Three identical cross members lie on the floor sheet of a small cart's body. The middle and rear ones carry the battery tray, and the outer two take wheel loads from the inner walls.

Datum: middle of the underside, x along the member.
- Floor sheet below: M6 screws from beneath at x 0 and ±90.
- Tray on top, 20 mm above the floor: M5 screws at x ±55.
- A wall foot stands on top at x ±105 to ±110 and presses down with up to 1.5 kN when the cart skids round. It is tied down by an M6 screw at x ±126.5.
- An end panel lies against the side face: M6 screws at x ±115, 10 mm up. They pass the feet's load to the panel.
- Flanges of the side walls begin at x ±145.
- Damp, closed interior. 60 a year.

Every neighbour needs a thread, so a solid bar beats a folded channel with nuts. I saw 20 mm square 6061 to 280 mm, which gives the height directly and leaves 5 mm to the flange at each end.

All holes are drilled and tapped right through in a jig. The panel screws at 115 mm cross between the vertical ones at 90 and 126.5, with 5.5 mm of metal at the closest point. They also lie close to the wall foot, so its 1.5 kN bends the bar little and puts about 75 MPa of shear in the M6 beside it.

The middle bar doesn't use every hole, but one pattern means one jig. Tumbling takes off the burrs, then it is anodised.

The part in build123d (millimetres):

```python
"""Floor bar."""

from build123d import *

BAR, BAR_L, PANEL_SCREW_X = 20, 280, 115
BAR_FOOT_X = (-90, 0, 90)
TRAY_SCREW_X = 55
INNER_X = 105
INNER_T = 5
BAY_X = INNER_X + INNER_T
CLEAT_HOLE = 16.5
CLEAT_SCREW_X = BAY_X + CLEAT_HOLE
FOOTED = (Align.CENTER, Align.CENTER, Align.MIN)


def rounds(plane, spots, d, length, mode=Mode.ADD):
    """Round bosses on a plane of the piece that is being built."""
    with BuildSketch(plane) as sketch:
        with Locations(*spots):
            Circle(d / 2)
    extrude(sketch.sketch, amount=length, mode=mode)


def holes(plane, spots, d, depth):
    rounds(plane, spots, d, depth, Mode.SUBTRACT)


with BuildPart() as part:
    Box(BAR_L, BAR, BAR, align=FOOTED)
    holes(Plane.XY, [(x, 0) for x in (*BAR_FOOT_X, -CLEAT_SCREW_X, CLEAT_SCREW_X)], 6, BAR)
    holes(Plane.XY, [(s * TRAY_SCREW_X, 0) for s in (-1, 1)], 5, BAR)
    holes(Plane.XZ.offset(-BAR / 2), [(s * PANEL_SCREW_X, BAR / 2) for s in (-1, 1)], 6, BAR)

result = part.part
```
